Three toothed-belt drives in a wafer robot are tightened by pushing a motor's mounting along its seat. Each needs a small abutment for the jack screw that does the pushing.

Take the centre of the block's seat as datum, x along the push. The jack screw is M4 × 25 on the x axis, 6 mm above the seat, locked by a thin nut 7 mm across flats that bears on the abutment's rear. The seat offers two M4 threads at y ±7.5.

The hardest case is the lift belt pair: 160 N peak pull, set in both strands, so 320 N back along the screw. Clean room, dry, adjusted rarely. We need 600 a year.

A plain block does this: 12 × 24 × 12 mm, milled from 6061 bar, with all holes square to its faces.

The jack screw's thread runs the full 12 mm, three diameters, which is ample for 320 N in aluminium. Its axis lies at mid-height, so the lock nut, about 8 mm over its corners, turns 2 mm clear of the seat.

The push tries to tip the block: 320 N × 6 mm = 1.9 N m. The holding screws stand 6 mm from the tipping edge, so they share about 320 N, 160 N each.

Their 4.5 mm holes at y ±7.5 pass either side of the jack screw with 3.25 mm of metal between. The 24 mm length leaves 2.25 mm outside them and supports the whole of each 7 mm screw head.

CAD program (build123d, mm):

```python
"""Adjuster block."""

from build123d import *

def grid(xs, ys):
    return [(x, y) for x in xs for y in ys]


def both(size, middle=0):
    return middle - size, middle + size


CLEARANCE = {2: 2.4, 3: 3.4, 4: 4.5, 5: 5.5, 6: 6.6}
ADJUSTER = (12, 24, 12)
ADJUSTER_HOLES = grid((0,), both(7.5))
WAYS = {"+X": (1, 0, 0), "-X": (-1, 0, 0), "+Y": (0, 1, 0), "-Y": (0, -1, 0), "+Z": (0, 0, 1), "-Z": (0, 0, -1)}
ON_FLOOR, HANGING = (Align.CENTER, Align.CENTER, Align.MIN), (Align.CENTER, Align.CENTER, Align.MAX)


def spots(way, points, level=0):
    """Places on the face at that level which looks that way; a point gives the two other coordinates."""
    k = "XYZ".index(way[1])
    return [Plane((*p[:k], level, *p[k:]), (0, 1, 0) if k == 0 else (1, 0, 0), WAYS[way]).location for p in points]


def drilled(places, diameter, depth):
    with Locations(*places):
        Cylinder(diameter / 2, depth, align=HANGING, mode=Mode.SUBTRACT)


length, _, height = ADJUSTER
with BuildPart() as block:
    Box(*ADJUSTER, align=ON_FLOOR)
    drilled(spots("-Z", ADJUSTER_HOLES), CLEARANCE[4], height)
    drilled(spots("+X", [(0, height / 2)], length / 2), 4, length)

result = block.part
```
